Eight robot cables in a 20 mm sleeve pass from one free loop to the next, and the point between the loops must be held to the lift's carriage. The carriage offers a flat side face, 28.5 mm from its back edge to its front, with two M4 threads 14 mm apart, one above the other, 12.5 mm from the back edge. The sleeve's middle must pass 82 mm out from that face and 14.5 mm forward of the back edge, rising and leaning 10° away from the carriage. A bought saddle grips it, with two M4 screws 32 mm apart across the sleeve and a base that holds the sleeve's middle 11.5 mm off its seat. Allow 20 N of pull from the loops in any direction. 200 a year.

An arm that reaches 82 mm out from a flat face is an angle of sheet: 3 mm stainless 304, 28 mm wide, cut by laser and bent once. The foot is 24 mm long and the leg 104 mm.

The leg stands flush with the carriage's back edge, and the saddle sits on its inner side. That puts the sleeve 3 + 11.5 = 14.5 mm forward, as asked. The saddle's two threads are cut straight into the sheet and turned by 10°, so the sleeve leans without a second bend. The outer one keeps 4 mm of metal to the leg's end.

A pull of 20 N at the saddle bends the leg over about 75 mm. With 28 × 3² / 6 = 42 mm³ that is 36 MPa, and the saddle moves about 0.2 mm. The free corners are rounded by 4 mm, because cables move close by.

The model, in OpenSCAD:

```openscad
// Wing stay. z = 0 is the carriage's side face and x = 0 its back edge, with its front toward -x; y points up, from midway between its two threads.

$fn = 96;
eps = 0.01;

clear_m4 = 4.5;
wing_back = 4.5;
side_holes_x = 17;
trunk_d = 20;

saddle_wall = 1.5;
saddle_ear = 4.5;  // from its wall to a screw, and from there to its end

t = 3;
bend = 4;
corner = 4;
thread_d = 4;

w = 28;
foot = 24;
leg = 104;
holes = [for (y = [-7, 7]) [wing_back - side_holes_x, y]];
saddle_z = 82;
slopes = [10];  // degrees by which the rising sleeve leans away from the carriage

outer = t + bend;


module saddle_threads() {
    for (a = slopes, s = [-1, 1])
        translate([-t - eps, 0, saddle_z])
            rotate([a, 0, 0])
                translate([0, 0, s * (trunk_d / 2 + saddle_wall + saddle_ear)])
                    rotate([0, 90, 0])
                        cylinder(d = thread_d, h = t + 2 * eps);
}


// From x = 0 to an end with round corners.
module stay_flap(length) {
    hull() {
        translate([-eps, -w / 2])
            square([length - corner + eps, w]);
        for (s = [-1, 1])
            translate([length - corner, s * (w / 2 - corner)])
                circle(corner);
    }
}


// The quadrant above the foot and in front of the leg, with its corner rounded.
module quadrant(r) {
    hull() {
        translate([-r, r])
            circle(r);
        translate([-foot - eps, 0])
            square([foot + eps - r, leg + eps]);
        translate([-foot - eps, r])
            square([foot + eps, leg + eps - r]);
    }
}


module angle_section() {
    difference() {
        quadrant(outer);
        translate([-t, t])
            quadrant(bend);
    }
}


difference() {
    intersection() {
        rotate([90, 0, 0])
            linear_extrude(w + 2 * eps, center = true)
                angle_section();

        // the foot's outline
        translate([0, 0, -eps])
            mirror([1, 0, 0])
                linear_extrude(leg + 2 * eps)
                    stay_flap(foot);

        // the leg's outline
        translate([eps, 0, 0])
            rotate([0, -90, 0])
                linear_extrude(foot + 2 * eps)
                    stay_flap(leg);
    }

    for (p = holes)
        translate([p[0], p[1], -eps])
            cylinder(d = clear_m4, h = t + 2 * eps);

    saddle_threads();
}
```
